Background: a sealed transformer tank has cooling fins all round and is lifted by four lugs near its ends. This panel closes the middle of one end, between two lugs. Depths are from the panel's inner face.
- 120 wide between upright seams, where the wall turns 27°; a backing strip needs 12 of flat surface at each
- Bands above and below have their edges 715 apart, and are lapped by 8
- The lugs' tips stand out to 99. Nothing here may pass them, so that a flat wall or a neighbouring load touches the lugs first
- Each lug may pull 7.2 kN, part of which reaches this panel through the upper band
- Sheds at least 110 W at 306 W/m²
- Holds oil at up to 40 kPa at its foot: the relief valve on the cover opens at 33, and 0.835 m of oil below its seat adds 7. The panel needn't give way as the oil swells
- 1,200 a year, for outdoor use

Here the wall has to be firm rather than flexible, and it can't stand out past 99. Three hollow fins 90 deep, at a pitch of 40, end 9 behind the lugs' tips. They give 3 x 2 x 0.09 x 0.715 = 0.39 m², which sheds 118 W.

The panel is folded from S235 sheet. I use 1.5, because it shares the load of the lugs on both sides. The short flanks are also stiff: taken as strips held at root and tip, they see 0.040 x 90² / (2 x 1.5²) = 72 MPa at the full 40 kPa, just under a third of the yield stress.

The gap for the oil is 6, and 31 is left for air between neighbouring fins. Outside the last fin, 15.5 of flat sheet remains up to each seam, enough for the backing strip. The sheet is 731 high, so that it laps each band by 8.

The part in OpenSCAD (millimetres):

```openscad
// End panel.

$fn = 96;

OIL_GAP = 6;
FIN_PITCH = 40;
FIN_H = 715;
FIN_RIM = 8;  // the wall laps so far over each band, which sets it and backs its seam
END_SHEET = 1.5;  // this panel shares the lugs' load
WALL_H = FIN_H + 2 * FIN_RIM;
SHORT_FIN = 90;
FIN_TIP_R = 3;  // the fins' ends are capped, not pinched shut

count = 3;
depth = SHORT_FIN;
sheet = END_SHEET;
eps = 0.01;

// A fin toward +y with its round tip; with the sheet as inset, its hollow, open at the back.
module fin_form(depth, sheet, inset) {
    half = OIL_GAP / 2 + sheet - inset;
    tip_r = FIN_TIP_R - inset;
    back = inset > 0 ? -eps : 0;
    linear_extrude(height = FIN_H - 2 * inset, center = true)
        hull() {
            translate([-half, back])
                square([2 * half, depth - inset - tip_r - back]);
            for (side = [-1, 1])
                translate([side * (half - tip_r), depth - inset - tip_r])
                    circle(r = tip_r);
        }
}

module at_fins() {
    for (i = [0 : count - 1])
        translate([(i - (count - 1) / 2) * FIN_PITCH, 0, 0])
            children();
}

difference() {
    union() {
        translate([-count * FIN_PITCH / 2, 0, -WALL_H / 2])
            cube([count * FIN_PITCH, sheet, WALL_H]);
        at_fins() fin_form(depth, sheet, 0);
    }
    at_fins() fin_form(depth, sheet, sheet);
}
```
